Two AAA cells lie side by side in a remote, 10.7 mm apart and head to tail, and this part joins them at one end of the bay. It must touch the plus nub of one cell, about 3.7 mm across and 1.2 mm high, and carry a soldered coil spring, 3.6 mm across, that presses on the other with about 5 N. It stands against the bay's plastic end wall. Two T-shaped ribs hold its sides: their stems leave 20.3 mm between them, and their lips leave 17.8 mm and reach 2.1 mm out from the wall. From the cells' axis, the door is 5.6 mm below and the roof 5.6 mm above, with a 0.7 mm radius in the corner between roof and wall. Current stays under 0.1 A, in dry rooms, for 200,000 remotes a year.

For so small a current plain steel conducts well enough. The plate is stamped from 0.4 mm DC01 strip and nickel plated, which resists rust and takes solder.

It is 19.9 mm wide, so it slides between the stems with 0.2 mm a side and lies about 1 mm behind each lip. It reaches 5.4 mm below the cells' axis but only 4.9 mm above it, which keeps its top edge clear of the radius under the roof. Corners are rounded by 0.5 mm.

Two embossed dimples, 1 mm high, stand on the cells' axes. Without them the plus cell's shoulder would meet the lips, 2.1 mm from the wall, before its nub reached the plate: 0.4 + 1.2 is only 1.6 mm. With them the shoulder stops at 2.6 mm. Each dimple has a flat top of 3.8 mm, enough for the nub and for the foot of the spring, so both ends share one shape.

CAD program (CadQuery, mm):

```python
"""Remote bridge contact."""

import cadquery as cq

THIN_COVE = 0.7
AAA = dict(pitch=10.7)
CONTACT_T = 0.4
DIMPLE = 1
DIMPLE_D, CONTACT_R = 3.8, 0.5
cell = AAA

half, high = cell["pitch"] - 0.75, cell["pitch"] / 2 + 0.05
top = high + 0.2 - THIN_COVE  # it stops at the radius under the bay's roof

contact_dimples = [(-cell["pitch"] / 2, 0), (cell["pitch"] / 2, 0)]
dimples = (
    cq.Workplane("XY")
    .pushPoints(contact_dimples)
    .eachpoint(cq.Solid.makeCone(DIMPLE_D / 2 + DIMPLE, DIMPLE_D / 2, DIMPLE))
)

plate = (
    cq.Workplane("XY")
    .center(0, (top - high) / 2)
    .rect(2 * half, top + high)
    .extrude(CONTACT_T)
    .edges("|Z")
    .fillet(CONTACT_R)
    .union(dimples.translate((0, 0, CONTACT_T)))
    .cut(dimples)
)

result = plate
```
